Please design the closure for the lower end of a prosthetic forearm's tube. We need 200 a year. The tube's bore is 52 mm, and the part goes in from below through a 52.6 mm opening. Datum: tube axis, top face at z = 0.

An electronics chassis stands on the top face, on a foot covering x ±9 and y −11 to +11, with M3 nuts at (0, −3) and (0, 6). The part steadies it sideways; loads are light. A cable gland, M8 × 1 with a 5 mm thread and an 11 mm hexagon, must sit on top at (−16, 0), where the sensor leads rise.

Splashes from below must stay out, yet any water that does get in must be able to leave. The space below is sheltered. There are 8 mm of height below the top face.

The part needs a seal, a flat seat and a thread, but little strength. I turn it from acetal, which does not corrode and takes the M8 × 1 thread directly.

The disc is 51.6 mm across, 0.2 mm clear of the bore all round. A 48 × 2 O-ring sits in a groove with a 48.8 mm root. That leaves 1.6 mm for the ring and squeezes it by a fifth. The rim is 5.5 mm high to give the 2.5 mm groove a wall on each side.

Inside a 45 mm circle the floor is only 3.5 mm thick, so the gland's 5 mm thread passes right through it. Two 3.4 mm holes at y = −3 and 6 take M3 screws from below into the chassis nuts.

A 2 mm drain lies at y = 20, 8 mm clear of the chassis foot, so the foot cannot cover it. The top edge is chamfered 0.5 mm to enter the tube.

CAD program (CadQuery, mm):

```python
"""Bulkhead. Its top lies at z = 0."""

import cadquery as cq

LEAD_IN = 0.3
BULKHEAD_D = 51.6
BULKHEAD_H = 5.5
BULKHEAD_FLOOR = 3.5
BULKHEAD_BORE = 45
O_GROOVE_D = 48.8
O_GROOVE_W = 2.5
DRAIN_AT, DRAIN_D = (0, 20), 2
GLAND_AT = (-16, 0)
GLAND_THREAD = 8
SOLE_SCREW_YS = (-3, 6)
PANEL_HOLE_D = 3.4


def ring_groove(outside, root, z):
    """Corners of an O-ring's groove at that height, from above."""
    upper, lower = z + O_GROOVE_W / 2, z - O_GROOVE_W / 2
    return [(outside, upper), (root, upper), (root, lower), (outside, lower)]


groove = ring_groove(BULKHEAD_D / 2, O_GROOVE_D / 2, -BULKHEAD_H / 2)
section = [
    (0, 0),
    (BULKHEAD_D / 2 - 0.5, 0),
    (BULKHEAD_D / 2, -0.5),
    *groove,
    (BULKHEAD_D / 2, -BULKHEAD_H + LEAD_IN),
    (BULKHEAD_D / 2 - LEAD_IN, -BULKHEAD_H),
    (BULKHEAD_BORE / 2, -BULKHEAD_H),
    (BULKHEAD_BORE / 2, -BULKHEAD_FLOOR),
    (0, -BULKHEAD_FLOOR),
]

result = (
    cq.Workplane("XZ")
    .polyline(section)
    .close()
    .revolve(360, (0, 0), (0, 1))
    .copyWorkplane(cq.Workplane("XY"))
    .pushPoints([GLAND_AT])
    .hole(GLAND_THREAD)
    .pushPoints([DRAIN_AT])
    .hole(DRAIN_D)
    .pushPoints([(0, y) for y in SOLE_SCREW_YS])
    .hole(PANEL_HOLE_D)
)
```
